This housing joins a planetary reducer to a rotary table and holds the pinion between them. Datum: pinion axis and the table housing's underside; z up, +X toward the table axis; mm.

- Table housing: a recess 34 wide and 7.5 deep and a slot for a 3 mm dowel at (-24, 8) let the block slide 0.2 each way along X. A set screw at z = 4.5 pushes from -X. M4 threads, 7.6 deep, at (±25, ±16.5).
- The table gear passes over the +X side from z = 3.5.
- Two 17 x 30 x 7 bearings, 4 apart, take up z = -18.5 to -0.5, pressed upward by a 2 mm wave spring, 2 mm spacer and 30 mm bore circlip.
- Clamp ring 34 x 10, middle at z = -31.5: screw from -Y at x = -11, locating screw from +X.
- Pinion sleeve: end z = -37, floor z = -21.
- Reducer: pilot 50 x 3, four M5 on a 70 circle at 45°, shaft standing 20.5.
- 740 N on the pinion at z = 8.25. Grease above the bearings, whose seals keep it out of the clamp's room.
- 1,000 yearly.

The reducer's shaft stands 20.5 mm and must stop short of the sleeve's floor, 21 mm below the housing. A height of 42.5 mm leaves 1 mm there. The block is 60 mm square, which holds the 70 mm bolt circle in its corners.

It is milled from 6061-T6 bar for low mass and anodised. Reducer pilot and bearing seat are bored in one set-up, so both shafts line up.

The spigot is 7 mm high on the -X half, where the set screw bears. On the table side it is only 3 mm high, 0.5 mm under the gear. Inside it, a 26 mm bore leaves the shoulder for the upper bearing.

Four M4 screws sit in counterbores 14 mm deep, so 35 mm screws enter the housing by 6.5 mm. An O-ring groove in the top face surrounds the sliding spigot. An 8 mm hole from -Y lets a key reach the clamp, and a 4 mm hole from +X admits the locating screw.

The part in build123d (millimetres):

```python
"""Pinion block. The origin lies on the pinion axis in the block's lower face, 42.5 below the brief's datum; z up, +X toward the table axis."""

from math import cos, radians, sin, tan
from build123d import *

EDGE = 0.4  # broken edge
LEAD = 0.5  # lead-in of bores, spigots and shaft ends
MOUTH = 0.3  # countersink of holes
SLIP = 0.03  # clearance of a pilot, taken off the spigot
DRILL_POINT = 140
PITCH = {2.5: 0.45, 3: 0.5, 4: 0.7, 5: 0.8, 8: 1.25}
CLEARANCE = {2.5: 2.9, 3: 3.4, 4: 4.5, 5: 5.5}
COUNTERBORE = {3: 6, 4: 7.5}
DOWEL_D = 3
DOWEL_L = 8
PIN_PRESS = 0.02
DOWEL_TIGHT = DOWEL_D - PIN_PRESS
REAM_STOCK, REAM_RUN_OUT = 0.2, 1
CENTRES = 63.5  # table axis to input axis
COLUMN = 60
COLUMN_R = 4
B6903 = (17, 30, 7, 21.2, 26)
DIN472_30 = (30, 31.4, 1.2, 1.3, 3, 4.8)
ABUTMENT_D = 26
BEARING_SPACER_H = 2
LOCATOR_ACCESS_D = 4
ACCESS_X, ACCESS_D = 10.5, 8
BLOCK_H, BLOCK_ACCESS_Z = 42.5, 11
BLOCK_SPIGOT_D, BLOCK_SPIGOT_H, BLOCK_ROOM_D, BLOCK_ROOM_H, BLOCK_BEARING_Z = 34, 7, 40, 16.5, 24
BLOCK_STEP_H, BLOCK_DOWEL_X, BLOCK_DOWEL_Y = 3, -24, 8  # the table gear passes over the spigot's low half
WAVE_H = 2
BLOCK_SPACER_Z = BLOCK_BEARING_Z - WAVE_H - BEARING_SPACER_H
BLOCK_CLIP_Z = BLOCK_SPACER_Z - DIN472_30[2]
BLOCK_M = 4
BLOCK_SCREW_X = 25
BLOCK_SCREW_Y = 16.5
BLOCK_HEAD_H = 14
FACE_ORING, FACE_GROOVE_W, FACE_GROOVE_H = (38, 1.5), 2, 1.15
PINION_COLLAR_H = 4
PINION_PAIR_H = 2 * B6903[2] + PINION_COLLAR_H
PILOT_D = 50
PILOT_ROOM = 4
BOLT_PCD = 70
FLANGE_M = 5
FLANGE_THREAD = 12


def polar(r, angle):
    return r * cos(radians(angle)), r * sin(radians(angle))


def bolt_circle(d, count, first=0):
    return [polar(d / 2, first + k * 360 / count) for k in range(count)]


def corners(x, y, centre=0):
    return [(centre + i * x, j * y) for i, j in ((1, 1), (-1, 1), (-1, -1), (1, -1))]


BLOCK_HOLES = corners(BLOCK_SCREW_X, BLOCK_SCREW_Y)
BLOCK_DOWEL, NOSE_DOWEL = ([(centre + BLOCK_DOWEL_X, BLOCK_DOWEL_Y)] for centre in (0, -CENTRES))
BOLT_HOLES = bolt_circle(BOLT_PCD, 4, 45)
DOWEL_H = DOWEL_L / 2


def section(*steps):
    """Half section of a turned piece from its corners (diameter, height) or (diameter, height, chamfer)."""
    points = [Vector(step[0] / 2, step[1]) for step in steps]
    outline = []
    for k, (step, point) in enumerate(zip(steps, points)):
        neighbours = points[k - 1], points[(k + 1) % len(points)]
        outline += [point + (other - point).normalized() * step[2] for other in neighbours] if len(step) > 2 else [point]
    with BuildSketch(Plane.XZ) as sketch:
        with BuildLine():
            Polyline(*outline, close=True)
        make_face()
    return sketch.sketch


def hole(*steps, point=False, mouth=MOUTH):
    """A hole from z = 0 down through its steps (diameter, depth), with a countersunk mouth; a blind one ends in the drill's point."""
    first, (last, depth) = steps[0][0], steps[-1]
    wall = [(first + 2 * mouth, 0), (first, -mouth)] if mouth else [(first, 0)]
    for k, (d, end) in enumerate(steps):
        wall += [(d, -steps[k - 1][1]), (d, -end)] if k else [(d, -end)]
    tip = depth + point * last / 2 / tan(radians(DRILL_POINT / 2))
    with BuildPart(mode=Mode.PRIVATE) as cutter:
        revolve(section((0, 0), *wall, (0, -tip)), Axis.Z)
    return cutter.part


def tap_run_out(m):
    return 2 * PITCH[m]


def ream_drill(d):
    return round(d - REAM_STOCK, 1)


def tapped(m, thread):
    return hole((m, thread), (m - PITCH[m], thread + tap_run_out(m)), point=True)


def reamed(d, depth):
    return hole((d, depth), (ream_drill(d), depth + REAM_RUN_OUT), point=True)


def from_above(places, z):
    return [Pos(x, y, z) for x, y in places]


def from_below(places, z):
    return [Pos(x, y, z) * Rot(180, 0, 0) for x, y in places]


def from_side(places, way, distance):
    """Places (across, height) on the upright face that looks along way, "+X", "-X" or "-Y", at a distance from the axis."""
    turn = {"+X": 0, "-X": 180, "-Y": -90}[way]
    return [Rot(0, 0, turn) * Pos(distance, across, z) * Rot(0, 90, 0) for across, z in places]


def drill(cutter, places):
    """The holes of one pattern, to be taken out of a piece."""
    return [place * cutter for place in places]


def groove(seat, bottom, start, end):
    return [(seat, start), (bottom, start), (bottom, end), (seat, end)]


def clip_groove(clip, z, way=1, fit=0):
    """Corners of a circlip groove that begins at z and runs up (1) or down (-1)."""
    seat, bottom, _, width, *_ = clip
    return groove(seat + fit, bottom, z, z + way * width)


top, seat = BLOCK_H + BLOCK_SPIGOT_H, B6903[1]
with BuildPart() as block:
    with BuildSketch():
        RectangleRounded(COLUMN, COLUMN, COLUMN_R)
    extrude(amount=BLOCK_H)
    chamfer(block.edges().group_by(Axis.Z)[0] + block.edges().group_by(Axis.Z)[-1], EDGE)
    # Spigot; the mesh screw bears on its high half
    revolve(section((0, BLOCK_H), (BLOCK_SPIGOT_D - SLIP, BLOCK_H), (BLOCK_SPIGOT_D - SLIP, top, LEAD), (0, top)), Axis.Z)
    with Locations((0, 0, BLOCK_H + BLOCK_STEP_H)):
        Box(COLUMN, COLUMN, BLOCK_SPIGOT_H, align=(Align.MIN, Align.CENTER, Align.MIN), mode=Mode.SUBTRACT)
    add(drill(reamed(DOWEL_TIGHT, DOWEL_H), from_above(BLOCK_DOWEL, BLOCK_H)), mode=Mode.SUBTRACT)
    # Pilot of the reducer, room for the clamp, and the bearing seat
    shoulder = BLOCK_BEARING_Z + PINION_PAIR_H
    revolve(section((0, 0), (PILOT_D + 2 * LEAD, 0), (PILOT_D, LEAD), (PILOT_D, PILOT_ROOM), (BLOCK_ROOM_D, PILOT_ROOM), (BLOCK_ROOM_D, BLOCK_ROOM_H),
                    (seat, BLOCK_ROOM_H, MOUTH), *clip_groove(DIN472_30, BLOCK_CLIP_Z), (seat, shoulder), (ABUTMENT_D, shoulder),
                    (ABUTMENT_D, top), (0, top)), Axis.Z, mode=Mode.SUBTRACT)
    with BuildSketch(Plane.XY.offset(BLOCK_H)):  # O-ring groove
        Circle((sum(FACE_ORING) + FACE_GROOVE_W) / 2)
        Circle((sum(FACE_ORING) - FACE_GROOVE_W) / 2, mode=Mode.SUBTRACT)
    extrude(amount=-FACE_GROOVE_H, mode=Mode.SUBTRACT)
    add(drill(hole((COUNTERBORE[BLOCK_M], BLOCK_HEAD_H), (CLEARANCE[BLOCK_M], BLOCK_H), mouth=0), from_below(BLOCK_HOLES, 0)), mode=Mode.SUBTRACT)
    add(drill(tapped(FLANGE_M, FLANGE_THREAD), from_below(BOLT_HOLES, 0)), mode=Mode.SUBTRACT)
    # M8 hole through which a key reaches the clamp screw
    add(drill(hole((ACCESS_D, COLUMN / 3)), from_side([(-ACCESS_X, BLOCK_ACCESS_Z)], "-Y", COLUMN / 2)), mode=Mode.SUBTRACT)
    # Hole under the table through which the clamp ring's locating screw goes in
    add(drill(hole((LOCATOR_ACCESS_D, COLUMN / 2)), from_side([(0, BLOCK_ACCESS_Z)], "+X", COLUMN / 2)), mode=Mode.SUBTRACT)

result = block.part
```
